- Lower half of a buoy's sealed electronics pod: IP68, sun-warmed, 300 a year for five years.
- Datum: floor's underside, on the axis. Outline: R63 corners centred 82 mm out at 0°, 120°, 240°; R600 sides.
- Lid: meets the rim at z = 133. Its 1.8 mm tongue presses a 3 mm cord to 2.25 mm, 17.2 mm inside the outline; fifteen M4 screws from below, 8.7 mm inside. A 1.5 mm key rib in the lid, 52 mm from the middle of the 180° side toward the 240° corner, passes the flange and reaches 7.5 mm inside the outline.
- Optical unit: 78 mm spigot with O-ring through the floor; four M4 screws on R51; 4 mm dowel.
- Hangers at 60°, 180°, 300°: two M4 screws each, from below, 100 mm out, at z = 116.5. Load 140 N, 25 mm further out.
- Inside: three batteries (35 × 68 mm, 640 g) in the corners; two desiccant cassettes (10 × 50 mm); chassis on four M4 screws at z = 17.
- M12 fittings: one whose plug hangs down to 49 mm below its seat, two sideways.
- Hull: 11 mm inside the outline at z = 96, tapering 1°.

With this many seats in one sealed vessel, and 1,500 to make, I mould it in ASA, which bears sunlight. The walls are 3 mm with 1° of draft. They stand 18 mm inside the outline, so the hull clears them by over 7 mm.

The flange carries the seal in a groove 3.8 mm wide and 4 mm deep, between two lips. The screws lie outside it, so their holes can't leak inward. A pair of gussets 24 mm deep braces the flange at each screw.

Six bosses reach down to the hangers, each ribbed to the wall because the load acts 25 mm outboard. Ribs 40 mm high form pockets for batteries and cassettes.

The hanging plug gets a niche 85 mm high, open below, so its fitting faces down and the mould still opens straight. The two side ports are drilled in a jig, which saves slides in the mould.

CAD program (FreeCAD, mm):

```python
"""Pod tub."""

import math
import FreeCAD as App
import Part
from FreeCAD import Vector

LOBES = (180, 300, 60)  # the ways the pod's sides face: left, front, back
CORNERS = (0, 120, 240)  # the ways the pod's corners point
BOTTOM = 0  # the buoy's flat bottom: DECK, POCKET_Z, LEDGE_Z, BRACKET_Z, HANGER_Z, TUB_Z and CHASSIS_Z are heights above it; the tub's own z = 0 lies at TUB_Z
DECK = BOTTOM + 230
POCKET_Z = DECK - 38
LEDGE_Z = BOTTOM + 85
INSERT_COLLAR = 1.5
BRACKET_T = 2
BRACKET_Z = POCKET_Z + INSERT_COLLAR
POD_PLAN = (82, 63, 600)  # corner centre, corner radius, side radius
SHELL = 3
POD_DRAFT = 1
RIB_DRAFT = 0.6
POD_POST = 15
HANGER_T = 3
HANGER_BOLT = 10
HANGER_Z = BRACKET_Z + BRACKET_T + POD_POST
TUB_Z, TUB_H, TUB_INSET, TUB_FLANGE, TUB_R = LEDGE_Z + 12, 133, 18, 3.3, 4
NICHE_BACK, NICHE_W, NICHE_H, NICHE_R, SOLAR_AT = 64, 50, 85, 5, (75.5, 9)
SEAL_INSET = 17.2
SEAL_GROOVE = 3.8
LIP_T = 1.8
LIP_H = 4
RIM_SCREW_INSET, RIM_SCREW_TURNS, BOSS_D = 8.7, (-7.45, -2.5, 2.5, 7.45), 8.6  # four screws a side and one at each corner, 51 apart
KEY_TURN, KEY_T, KEY_INSET, KEY_PLAY = 5, 1.5, 7.5, 0.8  # a rib in the lid passes a notch in the tub's flange; turned wrongly, the lid stays 16 mm up
GUSSET_PITCH, GUSSET_H, GUSSET_T = 13.2, 24, 1.7
PARTITION_AT, PARTITION_T, PARTITION_H = 75.3, 1.7, 40
PORT_Z, PORT_TURNS, PORT_HOLE = 108, (-4.8, 4.8), 12.2
BLOCK_D = 78
BLOCK_LEAD_IN = 1.2
BLOCK_SCREW_R = 51
DOWEL_TURN = 67.5
DOWEL_D = 4
CHASSIS_Z = TUB_Z + 17
CHASSIS_SCREW = (52, 22)
DESICCANT = (10, 50, 154)
DESICCANT_AT = 78.5
PACK, PACK_AT = (35, 68, 150), 94.5
CRADLE_PLAY = 0.6
Y, Z = Vector(0, 1, 0), Vector(0, 0, 1)


def polar(r, a, z=0):
    return Vector(r * math.cos(math.radians(a)), r * math.sin(math.radians(a)), z)


def tan(a):
    return math.tan(math.radians(a))


def corners_of(x, y):
    return [(x, y), (-x, y), (-x, -y), (x, -y)]


def placed(shape, p, a=0):
    """A copy of the shape, turned by a about the z axis, then moved by p."""
    return shape.transformed(App.Placement(p, App.Rotation(Z, a)).toMatrix())


def at_level(shape, z):
    """The level edges at height z."""
    return [e for e in shape.Edges
            if abs(e.CenterOfMass.z - z) < 0.01 and all(abs(v.Point.z - z) < 0.01 for v in e.Vertexes)]


def turned(r0, z0, r1, z1):
    """A cone or cylinder about the z axis, from radius r0 at z0 to r1 at z1."""
    if z1 < z0:
        r0, z0, r1, z1 = r1, z1, r0, z0
    if r0 == r1:
        return Part.makeCylinder(r0, z1 - z0, Vector(0, 0, z0))
    return Part.makeCone(r0, r1, z1 - z0, Vector(0, 0, z0))


def post(d, z0, z1, slope=RIB_DRAFT):
    """A drafted boss or core pin: root at z0, diameter d at its tip z1."""
    return turned(d / 2 + abs(z1 - z0) * tan(slope), z0, d / 2, z1)


def insert_pin(d, z0, z1):
    """The tapered hole for a slim heat-set insert, d across (its thread + 1). Its mouth lies at z0; beyond the insert it narrows."""
    way, taper = math.copysign(1, z1 - z0), tan(RIB_DRAFT)
    seat = min(abs(z1 - z0), 1.8 * d)
    mouth = d / 2 + 0.04
    floor = mouth - seat * taper
    pin = turned(mouth, z0, floor, z0 + way * seat)
    if seat < abs(z1 - z0):
        pin = pin.fuse(turned(floor, z0 + way * seat, floor - 0.2 - (abs(z1 - z0) - seat) * taper, z1))
    return pin


def rectangle(length, width, z, x=0):
    """A level rectangle, centred on (x, 0)."""
    points = [Vector(x + px, py, z) for px, py in corners_of(length / 2, width / 2)]
    return Part.makePolygon(points + points[:1])


def oblong(length, width, r, grow=0, z=0):
    r += grow
    centres = corners_of(length / 2 + grow - r, width / 2 + grow - r)
    arcs = [[Vector(x, y, z) + polar(r, 90 * k + t) for t in (0, 45, 90)] for k, (x, y) in enumerate(centres)]
    edges = []
    for k, arc in enumerate(arcs):
        edges.append(Part.Arc(*arc).toShape())
        edges.append(Part.LineSegment(arc[2], arcs[(k + 1) % 4][0]).toShape())
    return Part.Wire(edges)


def drafted(plan, grow, z0, z1, slope):
    """A solid from plan(grow, z0) to z1, narrowing by the draft."""
    return Part.makeLoft([plan(grow, z0), plan(grow - abs(z1 - z0) * tan(slope), z1)], True, True)


def rib(length, thickness, z0, z1):
    """A drafted rib along y: root at z0, those sizes at its tip z1."""
    rise = abs(z1 - z0)
    root = rectangle(thickness + 2 * rise * tan(RIB_DRAFT), length + 2 * rise * tan(RIB_DRAFT), z0)
    return Part.makeLoft([root, rectangle(thickness, length, z1)], True, True)


SIDE_BACK = math.sqrt((POD_PLAN[2] - POD_PLAN[1]) ** 2 - 0.75 * POD_PLAN[0] ** 2) - POD_PLAN[0] / 2
SIDE_SWEEP = math.degrees(math.asin(POD_PLAN[0] * math.sin(math.radians(60)) / (POD_PLAN[2] - POD_PLAN[1])))


def on_side(a, turn, grow):
    """A point on the pod's side that faces a."""
    return polar(POD_PLAN[2] + grow, a + turn) - polar(SIDE_BACK, a)


def pod_plan(grow, z=0):
    """The pod's rounded triangle."""
    centre, corner_r, _ = POD_PLAN
    level = Vector(0, 0, z)
    edges = []
    for a in CORNERS:
        corner = [polar(centre, a) + polar(corner_r + grow, a + t) + level for t in (SIDE_SWEEP - 60, 0, 60 - SIDE_SWEEP)]
        side = [on_side(a + 60, t, grow) + level for t in (-SIDE_SWEEP, 0, SIDE_SWEEP)]
        edges += [Part.Arc(*corner).toShape(), Part.Arc(*side).toShape()]
    return Part.Wire(edges)


RIM_SCREWS = [*((a + t, on_side(a, t, -RIM_SCREW_INSET)) for a in LOBES for t in RIM_SCREW_TURNS),
              *((a, polar(POD_PLAN[0] + POD_PLAN[1] - RIM_SCREW_INSET, a)) for a in CORNERS)]  # the way outward, and the place
HANGER_AT, HANGER_SEAT = on_side(0, 0, -RIM_SCREW_INSET).x, HANGER_Z + HANGER_T - TUB_Z
HANGER_SCREWS = [(a, App.Rotation(Z, a).multVec(Vector(HANGER_AT, side * HANGER_BOLT, 0))) for a in LOBES for side in (-1, 1)]
KEY = (on_side(LOBES[0], KEY_TURN, 0), LOBES[0] + KEY_TURN + 90)  # on the pod's outline; y points inward
BLOCK_SCREWS = [polar(BLOCK_SCREW_R, a) for a in range(0, 360, 90)]
DOWEL = polar(BLOCK_SCREW_R, DOWEL_TURN)
PORT_INSET = TUB_INSET + (TUB_H - SHELL - PORT_Z) * tan(POD_DRAFT)
PORTS = [App.Placement(on_side(a, t, -PORT_INSET) + Vector(0, 0, PORT_Z), App.Rotation(Z, a + t) * App.Rotation(Y, 90 + POD_DRAFT))
         for a, t in zip(LOBES[1:], PORT_TURNS)]  # switch, relief valve
SOLAR_PORT = App.Rotation(Z, LOBES[0]).multVec(Vector(*SOLAR_AT, NICHE_H))


def band(inset, thickness, z0, z1):
    """A drafted rib that follows the pod's plan: root at z0, that thickness at its tip z1."""
    half = thickness / 2 + abs(z1 - z0) * tan(RIB_DRAFT)
    return drafted(pod_plan, half - inset, z0, z1, RIB_DRAFT).cut(drafted(pod_plan, -half - inset, z0, z1, -RIB_DRAFT))


def gusset():
    """Ties the flange to the wall beside a rim screw; the origin lies in the flange's underside, +x points outward."""
    outer, inner = RIM_SCREW_INSET - TUB_FLANGE - 1, RIM_SCREW_INSET - TUB_INSET - SHELL / 2
    root = rectangle(outer - inner, GUSSET_T + 2 * GUSSET_H * tan(RIB_DRAFT), 0.5, (outer + inner) / 2)
    return Part.makeLoft([root, rectangle(1, GUSSET_T, -GUSSET_H, inner)], True, True)


def hanger_boss():
    """Reaches from the flange down to a hanger, with a rib to the wall; the origin lies on the screw's axis, level with the floor's underside, +x points outward."""
    gap = TUB_INSET - RIM_SCREW_INSET
    web = rib(gap - 2, GUSSET_T, TUB_H - 1, HANGER_SEAT + 0.5)
    return post(BOSS_D, TUB_H - 1, HANGER_SEAT).fuse(placed(web, Vector(-gap / 2 - 2, 0, 0), 90))


def desiccant_cradle():
    """Three ribs which, with the wall, make a pocket for a cassette; +x points outward."""
    x, y = (size / 2 + CRADLE_PLAY + PARTITION_T / 2 for size in DESICCANT[:2])
    top = SHELL + PARTITION_H
    narrowing = 2 * PARTITION_H * tan(RIB_DRAFT)
    block = placed(rib(2 * y + PARTITION_T, x + PARTITION_T, SHELL, top), Vector(-x / 2, 0, 0))
    pocket = rib(2 * y - PARTITION_T - narrowing, 2 * x - PARTITION_T - narrowing, top, SHELL)
    return placed(block.cut(pocket), Vector(DESICCANT_AT, 0, 0))


def niche(w):
    """A recess in the tub's left side, open downward, in which the solar plug hangs; grown by w."""
    def plan(grow, z):
        return oblong(NICHE_W, NICHE_W, NICHE_R, grow, z)

    recess = drafted(plan, w + NICHE_H * tan(POD_DRAFT), -1, NICHE_H + w, POD_DRAFT)
    return placed(recess, polar(NICHE_BACK + NICHE_W / 2, LOBES[0]), LOBES[0])


def tub_moulding():
    """z = 0 is the floor's underside."""
    under = TUB_H - SHELL
    room = drafted(pod_plan, -TUB_INSET - SHELL + (SHELL + LIP_H) * tan(POD_DRAFT), TUB_H + LIP_H, SHELL, POD_DRAFT)
    room = room.makeChamfer(1.2, at_level(room, SHELL))
    # A cradle in each corner: a partition and three short ribs round the battery pack
    stay = rib(20, PARTITION_T, SHELL, SHELL + PARTITION_H)
    cradle = [placed(rib(2 * TUB_H, PARTITION_T, SHELL, SHELL + PARTITION_H), Vector(PARTITION_AT, 0, 0)),
              *(placed(placed(stay, Vector(0, size / 2 + CRADLE_PLAY + 10, 0)), Vector(PACK_AT, 0, 0), turn)
                for turn, size in ((0, PACK[1]), (180, PACK[1]), (270, PACK[0])))]
    room = room.cut([niche(SHELL), *(placed(piece, Vector(), a) for a in CORNERS for piece in cradle),
                     *(placed(desiccant_cradle(), Vector(), a) for a in LOBES[1:])])

    part = drafted(pod_plan, -TUB_INSET, under, 0, POD_DRAFT)
    part = part.makeFillet(TUB_R, at_level(part, 0))
    part = part.fuse(drafted(pod_plan, -TUB_FLANGE, TUB_H, under, POD_DRAFT))
    part = part.fuse(drafted(pod_plan, SEAL_GROOVE / 2 + LIP_T - SEAL_INSET, TUB_H, TUB_H + LIP_H, POD_DRAFT)).removeSplitter()
    for piece in (room, niche(0), band(SEAL_INSET, SEAL_GROOVE, TUB_H + LIP_H, TUB_H)):
        part = part.cut(piece)
    chassis = [Vector(x, y, 0) for x, y in corners_of(*CHASSIS_SCREW)]
    part = part.multiFuse([
        *(placed(placed(gusset(), Vector(0, side * GUSSET_PITCH / 2, 0)), Vector(p.x, p.y, under), a) for a, p in RIM_SCREWS for side in (-1, 1)),
        *(placed(hanger_boss(), p, a) for a, p in HANGER_SCREWS),
        post(BLOCK_D + 4.4, 1, 9), placed(post(8, 1, 9), DOWEL), *(placed(post(BOSS_D, 1, 13), p) for p in BLOCK_SCREWS),
        *(placed(post(BOSS_D, 1, CHASSIS_Z - TUB_Z), p) for p in chassis)]).removeSplitter()
    return part.cut([
        post(BLOCK_D + 0.3, 9, BLOCK_LEAD_IN), post(BLOCK_D + 0.3, 0, BLOCK_LEAD_IN, 25), placed(post(DOWEL_D + 0.3, 0, 6.5, 0), DOWEL),
        *(placed(insert_pin(5, 0, 10.5), p) for p in BLOCK_SCREWS), *(placed(insert_pin(5, CHASSIS_Z - TUB_Z, SHELL), p) for p in chassis),
        placed(post(PORT_HOLE, 0, SHELL, 0), SOLAR_PORT), *(placed(post(4.5, under, TUB_H, 0), p) for _, p in RIM_SCREWS),
        *(placed(insert_pin(5, HANGER_SEAT, under - 1), p) for _, p in HANGER_SCREWS),
        placed(rib(2 * (KEY_INSET + KEY_PLAY), KEY_T + 2 * KEY_PLAY, under, TUB_H), *KEY)])


part = tub_moulding()
hole = Part.makeCylinder(PORT_HOLE / 2, 3 * SHELL, Vector(0, 0, -1.5 * SHELL))
for port in PORTS:
    part = part.cut(hole.transformed(port.toMatrix()))

result = part
Part.show(result)
```
